Coolant must not reach the encoder in the back of our servo motor. Please design the seal between its cover and the housing.

Measured from the motor's axis, both faces are flat rings from 74 to 82 mm diameter. Each has four ears, 11 mm wide, centred 22 mm to one side of the quarter lines and reaching 44 mm out. Four M3 screws pass through the ears on a 90 mm circle, at 60° and every 90° from there. The cover also has a 73.7 mm lip that drops inside the ring. Tightened, the cover stands 0.6 mm off the housing.

The joint must hold IP67 against water and oily coolant from -20 to about 80 °C, and be opened now and then for encoder service. Yearly need: 30,000.

Two flat faces with ears suit a flat gasket cut from sheet; an O-ring would need a groove in a land only 4 mm wide. Nitrile rubber stands the oil in the coolant and the temperature range.

The sheet is 0.8 mm thick and is squeezed to 0.6 mm, a quarter of its thickness.

The bore is 74 mm, so the 73.7 mm lip passes through and centres the gasket. The outline follows the ears, which lets the screws locate it and keeps the cover level under their heads. The 3.4 mm screw holes begin 43.3 mm from the axis, outside the ring's 41 mm edge. The sealing band is therefore unbroken, and water that creeps down a screw still has all of it to cross.

A steel-rule die cuts outline, bore and holes in one stroke.

CAD program (build123d, mm):

```python
"""Cover gasket."""

import math
from build123d import *

BLEND = 1.5
CLEAR = {2.5: 2.9, 3: 3.4, 4: 4.5, 6: 6.6}
SEAT_D = 82
SEAT_BORE = 74
EAR_IN, EAR_OUT, EAR_TOP = 16.5, 27.5, 44
COVER_SCREW_CIRCLE = 90
COVER_SCREW_ANGLE = 60
COVER_SCREW_M = 3
GASKET_T = 0.8


def eared_ring():
    """Outline of the encoder's seat, its gasket and the cover's flange."""
    with BuildSketch() as outline:
        Circle(SEAT_D / 2)
        with PolarLocations(0, 4):
            with Locations(((EAR_IN + EAR_OUT) / 2, EAR_TOP - 10)):
                RectangleRounded(EAR_OUT - EAR_IN, 20, BLEND)
        fillet([v for v in outline.vertices() if abs(math.hypot(v.X, v.Y) - SEAT_D / 2) < 0.01 and min(abs(v.X), abs(v.Y)) > 1], BLEND)
    return outline.sketch


with BuildPart() as gasket:
    with BuildSketch():
        add(eared_ring())
        Circle(SEAT_BORE / 2, mode=Mode.SUBTRACT)
        with PolarLocations(COVER_SCREW_CIRCLE / 2, 4, COVER_SCREW_ANGLE):
            Circle(CLEAR[COVER_SCREW_M] / 2, mode=Mode.SUBTRACT)
    extrude(amount=GASKET_T)

result = gasket.part
```
